- Two of these hold the strap loops on a forearm splint, so 2,000 are needed a year.
- Datum: a 3 mm rivet through the splint's 1 mm shell, with a cap 9.5 mm across on top.
- From about the rivet on, the shell falls away in a curve, of 16 mm radius at one place and 36 mm at the other. The same part must serve both.
- The loop is of 2.4 mm wire, and its ends meet to within 0.8 mm in the middle of a straight side. That side is 32 mm long between the corner bends, and should lie about 18 mm from the rivet. The loop must swing freely and never come out.
- Pull: up to 50 N through the loop. The strap draws it down round the shell, at 54° to the shell's face at the rivet where the curve is tighter, and at 37° at the other place.
- It lies near the skin and gets wiped.

A finished loop can't be threaded into a finished eye, so the tab has to be wrapped round its wire. I cut it flat from 1.2 mm stainless steel 304, which bears wiping and takes so tight a bend cold, and curl the eye round the loop's wire itself. The blank is tumbled first, so that no sharp edge comes near the skin.

The eye has a 2.6 mm bore and curls through 285°. The gap left beside the strip is under 1 mm, too little for 2.4 mm wire. The eye is 31 mm wide, which fills the loop's straight side with 0.5 mm to spare at each end and keeps the loop from wandering.

Toward the rivet the tab narrows to a rounded tip, enough to carry the cap. Between them it bends at 48 mm radius, gentler than either shell, so it suits both and holds the eye clear for the loop to swing. At 50 N the 3 mm rivet presses on its hole with 50 / (3 × 1.2) = 14 MPa.

Bending is worse, and sets the material. At the tighter curve, which begins at about the cap's edge, the strap bends the tab down with 50 × sin 54° = 40 N, 13 mm beyond that edge, where the tab is 21 mm wide: 40 × 13 / (21 × 1.2² / 6) = 103 MPa. The other curve begins under the rivet, whose hole leaves 13 mm of the tab's width. There the strap bends it down with 50 × sin 37° = 30 N, 18 mm out: 30 × 18 / (13 × 1.2² / 6) = 173 MPa. Polycarbonate yields at about 60 MPa, so a tab of it would sag onto the shell, and strained like that it could crack when it is wiped with alcohol. Stainless steel 304 yields at over 200 MPa and holds at both places, though a tab of it weighs 7.7 g instead of 1.2 g.

CAD program (build123d, mm):

```python
"""Loop tab, of stainless steel 304 sheet; its eye is curled cold round the loop's wire."""

import math
from itertools import accumulate
from build123d import *

TAB_THICK, TAB_WIDTH, TAB_TIP, TAB_CURVE, TAB_SWEEP, TAB_CURL = 1.2, 31, 7, 48, 18, 285
LOOP_WIRE = 2.4
RIVET_HOLE = 3.2


def toward(start, length, angle):
    return start[0] + length * math.cos(math.radians(angle)), start[1] + length * math.sin(math.radians(angle))


def outline(corners):
    """A face through corners (x, y) or (x, y, radius)."""
    face = Face(Wire.make_polygon([corner[:2] for corner in corners]))
    for x, y, radius in (corner for corner in corners if len(corner) > 2):
        face = face.fillet_2d(radius, [face.vertices().sort_by_distance((x, y, 0))[0]])
    return face if face.normal_at().Z > 0 else -face


def walk(path, distance=math.inf, start=(0, 0), angle=0):
    """The point and the direction after that distance along a path."""
    for step in path:
        if isinstance(step, tuple):
            turn = math.copysign(min(abs(step[1]), math.degrees(distance / step[0])), step[1])
            start = toward(start, 2 * step[0] * math.sin(math.radians(abs(turn) / 2)), angle + turn / 2)
            angle, distance = angle + turn, max(distance - step[0] * math.radians(abs(turn)), 0)
        else:
            start, distance = toward(start, min(step, distance), angle), max(distance - step, 0)
    return start, angle


def lengths(path):
    return [step[0] * math.radians(abs(step[1])) if isinstance(step, tuple) else step for step in path]


def band(path, thickness, start=(0, 0), angle=0):
    """The section of a strip whose middle runs along a path."""
    marks, edges, ends = [0, *accumulate(lengths(path))], [], []
    for lift in (thickness / 2, -thickness / 2):
        def spot(distance):
            point, way = walk(path, distance, start, angle)
            return toward(point, lift, way + 90)

        edges += [Edge.make_three_point_arc(spot(a), spot((a + b) / 2), spot(b)) if isinstance(step, tuple) else Edge.make_line(spot(a), spot(b))
                  for step, a, b in zip(path, marks, marks[1:])]
        ends.append((spot(0), spot(marks[-1])))
    return Face(Wire(edges + [Edge.make_line(*pair) for pair in zip(*ends)]))


EYE_RADIUS = LOOP_WIRE / 2 + 0.1 + TAB_THICK / 2
TAB_PATH = (TAB_TIP + 3, (TAB_CURVE, -TAB_SWEEP + 2), TAB_THICK + 0.1, (EYE_RADIUS, TAB_CURL))
TAB_START = (-TAB_TIP, TAB_THICK / 2)  # the rivet stands at the origin
TAB_OUTLINE = [(-4.6, -TAB_TIP + 0.2, 6), (4.6, -TAB_TIP + 0.2, 6), (TAB_WIDTH / 2, 14), (TAB_WIDTH / 2, 40), (-TAB_WIDTH / 2, 40), (-TAB_WIDTH / 2, 14)]

with BuildPart() as tab:
    extrude(Plane.YZ * band(TAB_PATH, TAB_THICK, TAB_START), TAB_WIDTH, both=True)
    extrude(outline(TAB_OUTLINE), 10, both=True, mode=Mode.INTERSECT)
    Hole(RIVET_HOLE / 2)

result = tab.part
```
